A shaking table rolls on four 6 mm steel balls, and each needs something to keep it and its grease in place, also while the table is lifted off. Heights are from the lower race.

The race is a hardened disc 8 mm across with 0.3 mm chamfers, bonded flush into the floor of a 12.0 mm bore in the stainless base. The bore is 6.4 mm deep. The upper race, also 8 mm across, hangs 6 mm up and circles with a 1 mm radius at up to 3,000 rpm. The ball therefore circles with a 0.5 mm radius about the bore's axis.

The part carries no table weight, but it should keep the lower race from coming out if its bond fails. It sits in grease, at up to about 55 °C. We need 1,600 a year.

The ball sweeps 6 + 2 × 0.5 = 7 mm, so the bore is 7.2 mm and leaves 0.1 mm all round. Pressing the ring in takes a few hundredths of that. The bore is also smaller than the 8 mm race, so the ring reaches 0.1 mm over its flat face, inside the chamfer, and traps it.

I turn it from acetal, which runs quietly against a greased ball and gives enough to be pressed in. At 12.05 mm outside it has 0.05 mm of interference in the 12.0 mm bore and needs no screw or glue. A 0.3 mm chamfer at the lower edge starts it straight.

The height is 5.5 mm. That reaches well above the ball's middle at 3 mm, so the ball stays put with the table off, and leaves 0.5 mm below the circling upper race. The wall comes out at 2.4 mm, stiff enough to handle and press.

The part in FreeCAD (millimetres):

```python
"""Ball cage. Keeps a ball and its grease on the lower race (PAD in the names), and the race in its seat. The race's upper face is at z = 26."""

import FreeCAD as App
import Part
from FreeCAD import Vector

LEAD_IN = 0.3
THROW = 1.0
PAD_H = 2
PAD_Z = 24
BALL_D = 6
BALL_Z = PAD_Z + PAD_H
CAGE_D = 12.05
CAGE_BORE = BALL_D + THROW + 0.2
CAGE_TOP = 31.5

cage = Part.makeCylinder(CAGE_D / 2, CAGE_TOP - BALL_Z, Vector(0, 0, BALL_Z))
bottom_edge = min(cage.Edges, key=lambda e: e.CenterOfMass.z)
cage = cage.makeChamfer(LEAD_IN, [bottom_edge])
cage = cage.cut(Part.makeCylinder(CAGE_BORE / 2, CAGE_TOP - BALL_Z, Vector(0, 0, BALL_Z)))

result = cage
Part.show(result)
```
